- Job: rear half of a turning litter globe. It takes the drive and carries the inner parts.
- Datum: globe axis and joint plane, y to the rear; angles from the right, anticlockwise seen from the front.
- Front half: radius 229.5; its tongue, 5 long, fills radius 226 to 227.6 and presses a 2 x 2 foam strip, which runs from 114° round the bottom to 31°. Notches 10.4 wide at 35° and 110°.
- Clips at 45°, 135°, 225° and 315° grip 13 mm from the joint, at radius 233.5.
- Ring gear: seat at y = 174, six 3.5 mm screws on radius 169.6 from 30°, in radial slots; 20° teeth on pitch radius 180; 18 N m at most. Its two magnets, at -52° and 118°, must be shut in.
- Hub: seat at y = 174, bore 66, four screws on radius 44 from 45°.
- Two rollers at y = 75, running radius 227.7.
- Half the waste port: 140 by 64, at 74°.
- Pocket wall: two screws through the back at x = -27, z = 97 and 145; its face stands at x = -20 at the joint and leans 0.5° to the left toward the rear.
- Sieve: its face meets the back wall on a line from x = -124, z = 17 down to x = -145, z = -132.
- Liner: rim at z = -132 at the joint, falling 0.5° toward the rear, to be squeezed by 0.6 mm.
- Urine, showers; 30,000 a year.

Gear, hub and roller tracks must share one axis, so one ABS moulding of 3.5 mm carries them all. The core draws out through the open joint.

The back wall stands at y = 164. Ten bosses, 10 mm tall, bring the gear and hub to their seats at 174. At 18 N m the torque puts 18 / 0.1696 / 6 = 18 N on each gear screw. The teeth also push the ring sideways with 18 / 0.18 / cos 20° = 106 N. With radial slots up to a third of that, 35 N, falls on one screw, so the worst sees 53 N. Its boss has a section modulus of 42 mm³ and bends to 53 x 10 / 42 = 13 MPa, which ABS of some 40 MPa bears. A round rib ties the gear's bosses together, and a second ring centres the hub in its 66 mm bore. Two hollow posts reach into the gear and shut the magnets in.

At the joint the inner 1.8 mm of the wall is cut back by 6.4 mm. The 5 mm tongue leaves 1.4 mm there, which squeezes the 2 mm foam by 0.6 mm. Two keys set the angle.

Ribs inside lap the edges of the pocket wall and the sieve, and a ledge covers the liner's rim. The port is half cut into the joint edge, so it needs no slide.

The part in CadQuery (millimetres):

```python
"""Rear shell."""

from math import asin, atan2, cos, degrees, radians, sin, sqrt, tan
import cadquery as cq

WALL, RIB, DRAFT = 3.5, 2.0, 0.6
FORWARD = (0, -1, 0)
BACK = (0, 1, 0)
SIDES = (1, -1)
PILOT = {2.2: 1.75, 2.9: 2.3, 3.5: 2.8, 4.2: 3.3}  # holes for ISO 7049 thread-forming screws
BOSS = {2.2: 5.0, 2.9: 6.4, 3.5: 7.6, 4.2: 9.0}
GLOBE_R, SEAM_SLOPE = 229.5, 1.5
SHOULDER_R, SHOULDER_CENTRE = 193, (35, 55)
BACK_Y, BACK_FILLET = 164, 10
LAP = 5
SEAL_T = 2
SEAL_SQUEEZE = 0.6
PORT, PORT_ANGLE = (140, 128), 74  # round the globe and along y, over both halves; it faces down when the globe has turned by DUMP
KEY_ANGLES, LUG_ANGLES = (35, 110), (45, 135, 225, 315)
LUG_R, LUG_LONG, LUG_WIDE, LUG_BEAD = 233.5, 13, 22, 0.8
LINER_Z = -132
BEAD_SQUEEZE = 0.6
FENCE_T, FENCE_DRAFT, FENCE_HIGH, FENCE_END_R, LEDGE_WIDE = 1.4, 0.5, 9, 189, 7
SIEVE_X = -173.5
SIEVE_TOP = 17
SIEVE_SKEW = 17
SIEVE_LEAN = 8
POCKET_X = -20
POCKET_SCREWS = [(-27, 97), (-27, 145)]
RING_Y = 182
RING_WEB = (5, 8)
RING_BOLT_R = 169.6
RING_BOLT_ANGLES = range(30, 390, 60)
DUMP = 200
HALL_ANGLE, MAGNET, MAGNET_SKIN = -52, (10, 5), 1.5
MAGNET_ANGLES = (HALL_ANGLE, HALL_ANGLE - DUMP + 10)  # south pole to the back for home, north pole for the dump
TRACK_R, ROLLER_Y = 227.7, 75
ROLLER_WIDE = 18
TREAD_WIDE = 14
HUB_Y = 174
HUB_BOLT_R = 44
HUB_BORE = 66
HUB_BOLT_ANGLES = range(45, 405, 90)
END_PLAY = 0.5


def polar(r, angle, y=0, z=0):
    return r * cos(radians(angle)), y, z + r * sin(radians(angle))


def peg(d, length, point, way=FORWARD, draft=DRAFT):
    """A pin that stands on point and narrows along way by its draft, or widens if that is negative."""
    return cq.Solid.makeCone(d / 2, d / 2 - length * tan(radians(draft)), length, cq.Vector(*point), cq.Vector(*way))


def boss(screw, length, point):
    """A screw boss, from its tip to its root."""
    return peg(BOSS[screw], length, point, draft=-DRAFT)


def pilot(screw, depth, point):
    """A cored hole that has the pilot size at half its depth."""
    return peg(PILOT[screw] + depth * tan(radians(DRAFT)), depth, point)


def group(solids):
    return cq.Workplane("XY").newObject(solids)


def spun(body, angle):
    """A body on +x, turned round the globe to its angle."""
    return body.rotate((0, 0, 0), (0, 1, 0), -angle)


def turned(points):
    """A body of revolution from its (radius, y) outline."""
    return cq.Workplane("XY").polyline(points).close().revolve(360, (0, 0, 0), (0, 1, 0))


def track(grow=0.0):
    """The outline of the band that runs on the rollers, and the angles on the shoulder where it starts and ends.
    It leaves the shell flush, and ends within the tread at either end of the globe's play."""
    r, slope = TRACK_R + grow, tan(radians(DRAFT))
    start, end = -ROLLER_WIDE / 2 - END_PLAY, TREAD_WIDE / 2 - 2 * END_PLAY + grow / 2
    first, last = (r - start * slope, ROLLER_Y + start), (r - end * slope, ROLLER_Y + end)
    # the end slopes down to the shoulder
    x, y = last[0] - SHOULDER_CENTRE[0], last[1] - SHOULDER_CENTRE[1]
    dx, dy = end * slope - 3, 2.5
    a, b, c = dx ** 2 + dy ** 2, x * dx + y * dy, x ** 2 + y ** 2 - (SHOULDER_R + grow) ** 2
    t = (-b - sqrt(b ** 2 - a * c)) / a
    rise = degrees(asin((first[1] - SHOULDER_CENTRE[1]) / (SHOULDER_R + grow)))
    return first, last, rise, degrees(atan2(y + t * dy, x + t * dx))


def barrel(grow=0.0, with_track=False):
    """The globe from the seam to the back, grown by grow."""
    r, flat, fillet = SHOULDER_R + grow, BACK_Y + grow, max(BACK_FILLET + grow, 1)
    end = degrees(asin((flat - fillet - SHOULDER_CENTRE[1]) / (r - fillet)))
    corner = SHOULDER_CENTRE[0] + (r - fillet) * cos(radians(end))
    middle = radians((end + 90) / 2)

    def shoulder(angle):
        return SHOULDER_CENTRE[0] + r * cos(radians(angle)), SHOULDER_CENTRE[1] + r * sin(radians(angle))

    start = SEAM_SLOPE
    section = cq.Workplane("XY").moveTo(0, 0).lineTo(GLOBE_R + grow, 0).lineTo(*shoulder(start))
    if with_track:
        first, last, rise, fall = track(grow)
        section = (
            section.threePointArc(shoulder((start + rise) / 2), shoulder(rise))
            .lineTo(*first)
            .lineTo(*last)
            .lineTo(*shoulder(fall))
        )
        start = fall
    return (
        section.threePointArc(shoulder((start + end) / 2), shoulder(end))
        .threePointArc((corner + fillet * cos(middle), flat - fillet + fillet * sin(middle)), (corner, flat))
        .lineTo(0, flat)
        .close()
        .revolve(360, (0, 0, 0), (0, 1, 0))
    )


def port():
    """The waste port, widest at the seam."""
    wide, long = PORT[0] / 2, PORT[1] / 2
    return (
        cq.Workplane("XY", origin=(0, 0, GLOBE_R - 40))
        .polyline([(wide, 0), (wide - 2, long), (2 - wide, long), (-wide, 0), (2 - wide, -long), (wide - 2, -long)])
        .close()
        .extrude(50)
        .edges("|Z")
        .edges(">Y or <Y")
        .fillet(25)
        .rotate((0, 0, 0), (0, 1, 0), 90 - PORT_ANGLE)
    )


def lugs():
    """What the globe latches grip: a pad with a bead along its outer edge, between two cheeks."""
    pad = (
        cq.Workplane("XY")
        .polyline([(GLOBE_R - 1.2, 0), (LUG_R, 0), (LUG_R - 0.1, LUG_LONG), (LUG_R - 0.7, LUG_LONG + LUG_BEAD),
                   (LUG_R - 1.5, LUG_LONG + LUG_BEAD), (LUG_R - 1.5, LUG_LONG), (GLOBE_R - 1.2, LUG_LONG)])
        .close()
        .extrude(LUG_WIDE / 2, both=True)
    )
    cheeks = (
        cq.Workplane("ZX", origin=(GLOBE_R + 2.1, 0, 0))
        .pushPoints([(s * (LUG_WIDE / 2 - 0.7), 0) for s in SIDES])
        .rect(2, 7)
        .extrude(LUG_LONG + LUG_BEAD + 1, taper=DRAFT)
    )
    hollow = cq.Workplane("ZX", origin=(GLOBE_R + 1.2, 0, 0)).rect(LUG_WIDE - 4, 2.2).extrude(LUG_LONG - 2, taper=DRAFT)
    lug = pad.union(cheeks).cut(hollow)
    return [spun(lug, a) for a in LUG_ANGLES]


def sieve_x(y, z):
    return SIEVE_X + y * tan(radians(SIEVE_SKEW)) + (z - SIEVE_TOP) * tan(radians(SIEVE_LEAN))


def fence(x, high):
    """A rib round the inside of the globe, with its face toward -x; its back is thinned on the end wall."""
    slope, gap, deep = tan(radians(FENCE_DRAFT)), 0.2, 55
    rib = (
        cq.Workplane("XY")
        .polyline([(x - gap * slope, LAP + gap), (x + FENCE_T + gap * slope, LAP + gap),
                   (x + FENCE_T + 300 * slope, LAP + 300), (x - 300 * slope, LAP + 300)])
        .close()
        .extrude(300, both=True)
        .intersect(barrel(-1))
        .cut(barrel(-WALL - high))
    )
    back = x - (BACK_Y - LAP) * slope + RIB + 0.4
    spread = 2 * deep * slope
    thinning = (
        cq.Workplane("ZX", origin=(back + 5, BACK_Y - deep, 0))
        .rect(2 * sqrt(FENCE_END_R ** 2 - x ** 2) + spread, 10 + spread)
        .extrude(deep, taper=FENCE_DRAFT)
    )
    return rib.cut(thinning)


def fences():
    """The shell's share of the rib that laps the pocket wall's edge, and of the ledge that covers and squeezes the liner's bead."""
    low = POCKET_SCREWS[0][1] - 15
    above = (
        cq.Workplane("YZ")
        .polyline([(0, low), (300, low - 300 * tan(radians(DRAFT))), (300, 300), (0, 300)])
        .close()
        .extrude(300, both=True)
    )
    ledge = fence(LINER_Z - BEAD_SQUEEZE, LEDGE_WIDE).rotate((0, 0, 0), (0, 1, 0), -90)
    return [fence(POCKET_X, FENCE_HIGH).intersect(above), ledge]


inner, web, back, recess = GLOBE_R - WALL, RING_Y - RING_WEB[1], BACK_Y - WALL, LAP + SEAL_T - SEAL_SQUEEZE
post = RING_Y - MAGNET_SKIN - MAGNET[1] - 0.1

shell = barrel(0, True).cut(barrel(-WALL, True))
for r, top in ((RING_BOLT_R + 1.2, web - 0.2), (HUB_BORE / 2 - 0.1, HUB_Y + 4)):  # rib between the gear's bosses, pilot of the hub
    shell = shell.union(turned([(r - 2.4, BACK_Y), (r, BACK_Y), (r - 0.15, top - 0.5), (r - 0.6, top), (r - 2.2, top)]))
for rib in fences():
    shell = shell.union(rib)
shell = shell.cut(turned([(inner - 0.5, 0), (inner + 2.2, 0), (inner + 1.8, 0.8), (inner + 1.7, recess), (inner - 0.4, recess)]))  # for the tongue and the seal

key = cq.Workplane("XZ", origin=(inner + 1.1, recess + 0.7, 0)).rect(2.2, 10.2).extrude(recess + 0.5, taper=1)
for part in [*lugs(), *(spun(key, a) for a in KEY_ANGLES)]:
    shell = shell.union(part)

screws = [polar(RING_BOLT_R, a, web) for a in RING_BOLT_ANGLES] + [polar(HUB_BOLT_R, a, HUB_Y) for a in HUB_BOLT_ANGLES]
shell = shell.union(group([boss(3.5, web - BACK_Y + 1, p) for p in screws]))
shell = shell.cut(group([pilot(3.5, 11, p) for p in screws]))

magnets = [polar(RING_BOLT_R, a, post) for a in MAGNET_ANGLES]  # posts that shut the magnets in
shell = shell.union(group([peg(9, post - BACK_Y + 0.6, p, draft=-DRAFT) for p in magnets]))
shell = shell.cut(group([peg(5, post - BACK_Y, p) for p in magnets]))

shell = shell.union(group([peg(5.8, HUB_Y + 4 - BACK_Y, (0, BACK_Y, 0), BACK)]))  # stub of the sprue, inside the hub

# the rib that laps the sieve's rear edge
middle = (SIEVE_TOP + LINER_Z) / 2
shell = shell.union(
    cq.Workplane("XZ")
    .rect(2.4, SIEVE_TOP - LINER_Z)
    .extrude(8, taper=DRAFT)
    .rotate((0, 0, 0), (0, 1, 0), SIEVE_LEAN)
    .translate((sieve_x(back, middle) + 1.3, back + 1, middle))
    .intersect(barrel(-1))
)

pocket_holes = (
    cq.Workplane("ZX", origin=(0, back, 0))
    .pushPoints([(z, x) for x, z in POCKET_SCREWS])
    .circle(4.2 / 2)
    .extrude(WALL)
)
shell = shell.cut(port()).cut(pocket_holes)

result = shell
```
